The rear frame casting of a spraying drone is an open box. This part closes it and runs on aft to carry the spray electronics. Yearly need: 1000.

Datum: frame centreline at the casting's top face; x left, y aft (mm). All points are mirrored.

- Casting's top edge: (112, 216), (128, 195.5), (171, 195.5), (175, 220), (143, 266), (125, 254). M4 threads at (45, 248), (125, 209), (155, 240).
- A cover closes on top with foam tape. Its rim runs through (144, 222), (144, 309), (114, 334); 3 mm screws from below at (116, 268), (96, 316).
- Circuit board on pillars: M3 at (60, 262), (60, 306).
- Cable glands: 18 mm hole at (88, 238), 12 mm at (152, 210).
- Cable sockets, 13 mm thread: (84, 284).
- The closed room must breathe.
- Rain, pesticide mist; light loads only.

Everything here lies in one plane: the casting's rim, the cover's foam and the board's pillars. A flat sheet does it all, and a laser cuts outline and holes in one setting with no tooling. I use 5052 aluminium, 1.5 mm thick and anodised against the spray.

The outline follows the casting, a little inside its edge, and runs aft to about y = 335, just past the cover's rim. That leaves some 80 mm overhanging, which carries only the board, the cover and the cable sockets. There is no bent flange, because a bend would interrupt the foam's seat.

Nor may the outline interrupt that seat. On both sides the edge runs straight on at x = 145 from the overhang to y = 262, where it meets the casting's slanting end. If it followed the casting in to its corner at (143, 266), a notch would cut 2 mm into the 3 mm wide foam, over some 7 mm of its length, and let rain and mist in to the electronics. The arm's hinge block below lies about 2 mm lower there, so the deck clears it.

The six M4 holes are 4.5 mm and those for 3 mm screws 3.4 mm, to take up the scatter of the threads. The sockets get 13.2 mm. A 5 mm hole at (0, 322) sits under a vent membrane. The outline is chamfered 0.3 mm on both faces, so that it doesn't cut hands or leads.

The model, in CadQuery:

```python
"""Tail deck."""

import math
import cadquery as cq

CLEAR = {3: 3.4, 4: 4.5}
EDGE_BREAK = 0.3
RAIL_L = 390
MEMBER_END = 10
MEMBER_Y = 216  # the beam's face toward the bay
MEMBER_KNEE = (112, 128)  # where the bay's wall turns toward the rail
STUB_W = 56
TAB_X = 171
LID_T = 1.5
LID_POSTS = [(45, 248), (125, 209)]
DECK = [(146, 262), (146, 310), (115, 336)]  # the rear lid runs on as the tail's deck
ARM_SWEEP = 34.5
JOINT = (172, 252)
BLOCK_T = 16
VENT_D = 5
DECK_VENT_Y = 322
TAIL_SCREWS = [(116, 268), (96, 316)]
SPRAY_Y = 284
SPRAY_HOLE = (60, 22)
DECK_LEADS = (88, 238)
CELL_LEADS = (152, 210)
TANK_SOCKET = (84, 284)
SOCKET_THREAD = 13
GLANDS = {"Left deck gland": 18, "Cell gland": 12}  # hole diameters


def both_sides(half):
    """An outline from its left half."""
    return list(half) + [(-x, y) for x, y in reversed(half)]


def inset(points, amount):
    """A clockwise outline with each side moved inward by the amount."""
    points = [cq.Vector(x, y, 0) for x, y in points]
    corners = []
    for a, p, b in zip(points[-1:] + points[:-1], points, points[1:] + points[:1]):
        u, v = (p - a).normalized(), (b - p).normalized()
        corner = p + (v - u) * (amount / v.cross(u).z)
        corners.append((corner.x, corner.y))
    return corners


# The left end face of the cross member, where the hinge block sits: x out of it, z up.
along = cq.Vector(math.cos(math.radians(ARM_SWEEP)), math.sin(math.radians(ARM_SWEEP)), 0)
pad = cq.Plane(origin=cq.Vector(*JOINT, 0) - along * BLOCK_T, xDir=along, normal=(0, 0, 1))

fold = pad.toWorldCoords((-0.5, -STUB_W / 2, 0))
root = fold + along * ((TAB_X - fold.x) / along.x)
rail_end = RAIL_L / 2 + 0.5
half = DECK[::-1] + [  # straight past the casting's corner, so that the cover's foam has a whole seat
    (fold.x, fold.y),
    (root.x, root.y),
    (TAB_X, rail_end),
    (MEMBER_KNEE[1], rail_end),
    (MEMBER_KNEE[0], MEMBER_Y),
]

at = pad.toWorldCoords((-MEMBER_END / 2, 0, 0))
lid_screws = both_sides(LID_POSTS + [(at.x, at.y)])
spray_holes = [(a * SPRAY_HOLE[0], SPRAY_Y + b * SPRAY_HOLE[1]) for a in (1, -1) for b in (1, -1)]

lid = (
    cq.Workplane("XY")
    .polyline(inset(both_sides(half), 0.9))
    .close()
    .extrude(LID_T)
    .edges("|Z")
    .fillet(2)
    .faces("|Z")
    .edges()
    .chamfer(EDGE_BREAK)
)

for points, d in (
    (lid_screws, CLEAR[4]),
    (both_sides(TAIL_SCREWS) + spray_holes, CLEAR[3]),
    (both_sides([DECK_LEADS]), GLANDS["Left deck gland"]),
    (both_sides([CELL_LEADS]), GLANDS["Cell gland"]),
    (both_sides([TANK_SOCKET]), SOCKET_THREAD + 0.2),
    ([(0, DECK_VENT_Y)], VENT_D),
):
    lid = lid.pushPoints(points).circle(d / 2).cutThruAll()

result = lid
```
